- Keeps the back of a 24 V controller board from touching the metal sheet that carries it.
- Datum: middle of the board's lower edge, y up the board.
- Board: 31 x 58 mm; its back lies 1.5 mm from the sheet.
- Sheet: 32 mm wide, from y = 7.5 up to a notch at y = 59.
- Three round standoffs, 4.2 mm across, pass through at (±9.5, 13) and (0, 52.5).
- A thermal pad, 12 x 14 x 1.5 mm, is stuck on at (7, 32.5). The board squeezes it, and its heat must pass through to the sheet.
- Supply surges are held to 42 V. Warm, dry, no movement.
- One per gripper, 3,000 grippers a year.

The gap is 1.5 mm and most of it belongs to the thermal pad, so the insulator has to be a film. Polyester 0.25 mm thick withstands far more than 42 V and is tough enough to handle. It leaves 1.25 mm for the pad, which is squeezed by a sixth.

The film does cost some cooling. Under the pad's 168 mm² it adds about 7 K for each watt, taking 0.2 W/mK for polyester. A thicker film would add more in proportion.

The outline is 30 x 50.5 mm and covers the sheet from its lower edge to the top of the board, but for 1 mm along each side. Three 4.5 mm holes drop over the standoffs and locate the film, so it needs no adhesive of its own. A steel-rule die cuts outline and holes in one stroke.

CAD program (FreeCAD, mm):

```python
"""Insulator. Polyester film between carrier and board, in the board's coordinates."""

import FreeCAD as App
import Part
from FreeCAD import Vector

BOARD_LEVEL = 5.5
BOARD_HOLES = [(-9.5, 13), (9.5, 13), (0, 52.5)]
BRACKET_FOOT = 13
BRACKET_CORNER = 2
FILM_T, FILM_W, FILM_H, FILM_HOLE = 0.25, 30, 50.5, 4.5

film = Part.makeBox(FILM_W, FILM_H, FILM_T, Vector(-FILM_W / 2, BRACKET_FOOT - BOARD_LEVEL, 0))
corners = [e for e in film.Edges if e.BoundBox.ZLength > FILM_T / 2]
film = film.makeFillet(BRACKET_CORNER, corners)

holes = [Part.makeCylinder(FILM_HOLE / 2, FILM_T + 2, Vector(x, y, -1)) for x, y in BOARD_HOLES]
film = film.cut(holes)

result = film
Part.show(result)
```
